At 800 a year, this part is the turning half of a greased, non-rubbing labyrinth that protects a sealed bearing at the end of a conveyor roller from wet abrasive fines and hosing, at 440 rpm and -20 to +40 °C. It sits in a steel housing's 80 mm bore, which is 17 mm deep from the roller's end face and stops at a step down to 75 mm; the bearing begins at 18 mm. The fixed half reaches in from outside: a 52 mm diameter land runs in to the bearing, and around it stands a rim of 59 mm inside and 64 mm outside diameter, which ends 13 mm deep and is joined to the land by a web whose inner face is 4 mm deep, both depths taken with the roller's end play at its closest.

Water has to be led through a long, narrow, folded gap without any contact, so the ring interleaves with the fixed rim.

Its lip, 53 mm inside and 58 mm outside, stands between the land and the rim with 0.5 mm on each side. The ring's 65 mm mouth leaves the same gap round the rim. Lip and floor stay at least 1 mm from the fixed half endwise. Together the three passes make 13 + 8 + 12 = 33 mm of gap to hold grease.

The floor is 3 mm thick and ends 17 mm deep, 1 mm short of the bearing, so the ring seats on the housing's step and not on the bearing.

The outside is 80.06 mm for a press fit, with a 0.5 x 1.5 mm lead-in at the inner end. S355 shrinks with the steel housing. Aluminium would lose about 80 x 0.000011 x 40 = 0.035 mm of the 0.06 mm grip between +20 and -20 °C.

The ring is turned from hollow bar, the 3.5 mm wide groove between lip and mouth is cut on the lathe with a face-grooving tool, and the ring is painted outside its press fit.

The model, in build123d:

```python
"""Labyrinth ring."""

from build123d import *

LEAD_IN, LEAD_IN_L = 0.5, 1.5  # for the press fit
BEARING_AT = 18
LAND_D = 52
CAP_D = 64
RING_D, RING_PRESS, RING_FLOOR, CAP_WEB = 80, 0.06, 3, 4
LIP_T, RADIAL_GAP, AXIAL_GAP = 2.5, 0.5, 1
RING_L = BEARING_AT - AXIAL_GAP
LIP_AT = CAP_WEB + AXIAL_GAP
MOUTH_D, MOUTH_L = CAP_D + 2 * RADIAL_GAP, RING_L - RING_FLOOR
LIP_BORE = LAND_D + 2 * RADIAL_GAP
LIP_D = LIP_BORE + 2 * LIP_T


def rims(part, *places):
    """The round edges at the given (diameter, z)."""
    return [e for e in part.edges().filter_by(GeomType.CIRCLE) for d, z in places
            if abs(2 * e.radius - d) < 0.01 and abs(e.arc_center.Z - z) < 0.01]


def stepped(*lengths):
    """The (radius, z) outline of a shaft from its (diameter, start, end); a gap between two lengths is a ramp."""
    return [(d / 2, z) for d, start, end in lengths for z in (start, end)]


outside = RING_D + RING_PRESS
with BuildPart() as ring:
    with BuildSketch(Plane.XZ):
        Polygon(*stepped((outside, 0, RING_L), (LIP_BORE, RING_L, LIP_AT), (LIP_D, LIP_AT, MOUTH_L), (MOUTH_D, MOUTH_L, 0)), align=None)
    revolve(axis=Axis.Z)
    chamfer(rims(ring, (outside, RING_L)), LEAD_IN, LEAD_IN_L, reference=ring.faces().sort_by(Axis.Z)[-1])

result = ring.part
```
